- Guides the push rod of a ball-kicking solenoid and seats its return spring.
- Datum: front face of the steel yoke, on the rod's axis.
- Yoke: 3 mm thick, with a 15 mm hole. The guide goes in from the front and must stay without loose parts.
- Rod: 8 mm, bright stainless, slides 25 mm at up to 2.5 m/s, never oiled. Side load about 1 N.
- Spring: 11 mm outside, round the rod. Its front end must sit 20 mm ahead of the datum; it pushes forward with 2 to 4 N.
- Plunger: 12 mm; comes forward to 11 mm behind the datum.
- Coil: its bobbin, bored 15.2 mm, starts 5.3 mm behind the datum; a foam ring with an 18 mm bore lies between it and the yoke.
- Room: 28.5 mm ahead, within a radius of 12 mm.
- Outdoor temperatures, some dust.
- 100 a year.

The spring needs more length than lies between yoke and plunger, so its seat has to move forward, out of the coil. That makes this a long cup: 27 mm ahead of the yoke and 8 mm into it, which still leaves 3 mm to the plunger.

Acetal runs dry on stainless steel and turns cleanly from rod. A 12.5 mm room, 28 mm deep from the rear, takes the spring. The last 7 mm at the front is the bearing, reamed to 8.2 mm; with 1 N of side load that is enough.

For fastening I use the material's spring. A 15.6 mm barb squeezes through the 15 mm hole and opens behind the yoke, with 0.2 mm to spare, and a 17 mm flange stops it in front. Between them the seat is 15.08 mm, a light press, so the guide doesn't rattle.

The model, in build123d:

```python
"""Front guide."""

from build123d import *

ROD_D = 8
SPRING_Y = 82  # its seat in the front guide; the other end lies on the plunger
YOKE_Y = 130
YOKE_GAP = 50
YOKE_T = 3
GUIDE_D = 15
FRONT_GUIDE = (8, 17, 27)
GUIDE_SEAT_D, BARB_D, BARB_AT, BARB_L = GUIDE_D + 0.08, GUIDE_D + 0.6, YOKE_T + 0.2, 1.4  # the barb catches behind the yoke
YOKE_FACES = (YOKE_Y - YOKE_GAP / 2 - YOKE_T, YOKE_Y + YOKE_GAP / 2 + YOKE_T)
CUT = Mode.SUBTRACT
DOWN = (0, 0, -1)
STANDING = (Align.CENTER, Align.CENTER, Align.MIN)


def facing(at, way):
    """A place at a point, with its z along way."""
    return Location(Plane(at, z_dir=way))


def pegs(points, way, d, length, mode=Mode.ADD):
    """Adds or cuts a cylinder from each point along way."""
    with Locations(*(facing(at, way) for at in points)):
        Cylinder(d / 2, length, align=STANDING, mode=mode)


def half_section(points):
    """The sketch of a turned piece, from its (radius, z) corners."""
    with BuildSketch(Plane.XZ) as section:
        with BuildLine():
            Polyline(*points, close=True)
        make_face()
    return section.sketch


def turned(points):
    with BuildPart() as piece:
        revolve(half_section(points), Axis.Z)
    return piece.part


def ring(bore, outside, length):
    return turned([(bore / 2, 0), (outside / 2, 0), (outside / 2, length), (bore / 2, length)])


def guide_outside(length, flange_d, flange_l):
    """Nose, barb and flange; the seat is sunk between the last two."""
    nose = GUIDE_D / 2 - 0.02
    return [(nose - 0.4, length), (nose, length - 1), (nose, BARB_AT + BARB_L), (BARB_D / 2, BARB_AT + 0.3), (BARB_D / 2, 0), (flange_d / 2, 0), (flange_d / 2, -flange_l)]


def guide(sizes, bore):
    outside = guide_outside(*sizes)
    with BuildPart() as bush:
        revolve(half_section([(bore / 2, outside[0][1]), *outside, (bore / 2, outside[-1][1])]), Axis.Z)
        add(ring(GUIDE_SEAT_D, sizes[1], BARB_AT), mode=CUT)
    return bush.part


FRONT_BORE = ROD_D + 0.2
FRONT_HOLLOW = (12.5, YOKE_FACES[0] + FRONT_GUIDE[0] - SPRING_Y)  # diameter and depth of the spring's room

with BuildPart() as bush:
    add(guide(FRONT_GUIDE, FRONT_BORE))
    pegs([(0, 0, FRONT_GUIDE[0])], DOWN, *FRONT_HOLLOW, CUT)

result = bush.part
```
